- Closes the cable opening at the back of a robot's base and carries all its connectors. 150 a year.
- Datum: centre of the opening, x to the right and y up, seen from outside.
- Base: flat face 350 × 146, opening 300 × 110, six M6 threads at x = −163, 0, 163 and y = ±61.
- Two rectangular connectors at (−114, 0) and (−26, 0): bodies 33 × 82 pass through, flanges are 43 × 113.5, with M4 screws at ±16, ±51.5 from each centre.
- Round fittings with a lock nut behind: M20 at (56, 24) and (100, 24), M12 at (136, 24).
- Behind it, a circuit board on four spacers with M3 studs, at ±65, ±17 about (76, −22).
- An M6 earth screw at (−70, 0).
- Dust and splashing water outside. Fitters plug and unplug heavy cables here.

This is a flat plate with many holes, so I laser-cut it from S235 sheet and tap it. A plate of 344 × 138 overlaps the opening by 22 mm at the sides and 14 mm above and below. That leaves room for the six screws and a bead of sealant against splashes.

Thickness follows from the threads. At 4 mm an M4 screw has nearly six turns, so the connectors and board spacers go straight into the plate and need no loose nuts inside the box. The earth screw is threaded in too. Bare S235 would rust in the splashes, so the plate is painted. The threads are masked, and so is a spot round the earth screw on the inside, where the earth lead's lug must touch bare steel.

The connector windows are 35 × 86, which leaves 1 mm at each side of the body and 2 mm at each end. The round holes are 0.5 mm over their threads. The earth screw stands midway between the two connectors, in the 45 mm between their flanges. The outer edge is broken by 0.5 mm because hands work there.

The model, in CadQuery:

```python
"""Connector panel."""

import cadquery as cq

CLEARANCE = {3: 3.4, 4: 4.5, 5: 5.5, 6: 6.6, 8: 9, 10: 11, 12: 13.5, 16: 17.5}
BREAK = 0.5  # on the plate's outer front edge, which hands meet


def corners(a, b):
    return [(a, b), (-a, b), (-a, -b), (a, -b)]


PANEL, PANEL_THICKNESS, PANEL_CORNER = (344, 138), 4, 4
PANEL_SCREWS = [(y, z) for y in (-163, 0, 163) for z in (-61, 61)]
SOCKETS, SOCKET_WINDOW, SOCKET_SCREWS = [(-114, 0), (-26, 0)], (35, 86), corners(16, 51.5)
FITTINGS, HOLDER_AT, HOLDER_THREAD = {(56, 24): 20, (136, 24): 12}, (100, 24), 20
BOARD_AT = (76, -22)
BOARD_POSTS = corners(65, 17)
EARTH_AT = (-70, 0)


def make_connector_panel():
    """It is bedded in a bead of sealant"""
    windows = (
        cq.Workplane("XY")
        .pushPoints(SOCKETS)
        .rect(*SOCKET_WINDOW)
        .extrude(PANEL_THICKNESS)
        .edges("|Z")
        .fillet(2)
    )
    panel = (
        cq.Workplane("XY")
        .rect(*PANEL)
        .extrude(PANEL_THICKNESS)
        .edges("|Z")
        .fillet(PANEL_CORNER)
        .faces(">Z")
        .edges()
        .chamfer(BREAK)
        .cut(windows)
    )
    panel = (
        panel.faces(">Z")
        .workplane(origin=(0, 0, 0))
        .pushPoints(PANEL_SCREWS)
        .hole(CLEARANCE[6])
        .pushPoints([(x + u, y + v) for x, y in SOCKETS for u, v in SOCKET_SCREWS])
        .hole(4)
        .pushPoints([(BOARD_AT[0] + u, BOARD_AT[1] + v) for u, v in BOARD_POSTS])
        .hole(3)
        .pushPoints([EARTH_AT])
        .hole(6)
    )
    for at, d in {**FITTINGS, HOLDER_AT: HOLDER_THREAD}.items():
        panel = panel.pushPoints([at]).hole(d + 0.5)
    return panel


result = make_connector_panel()
```
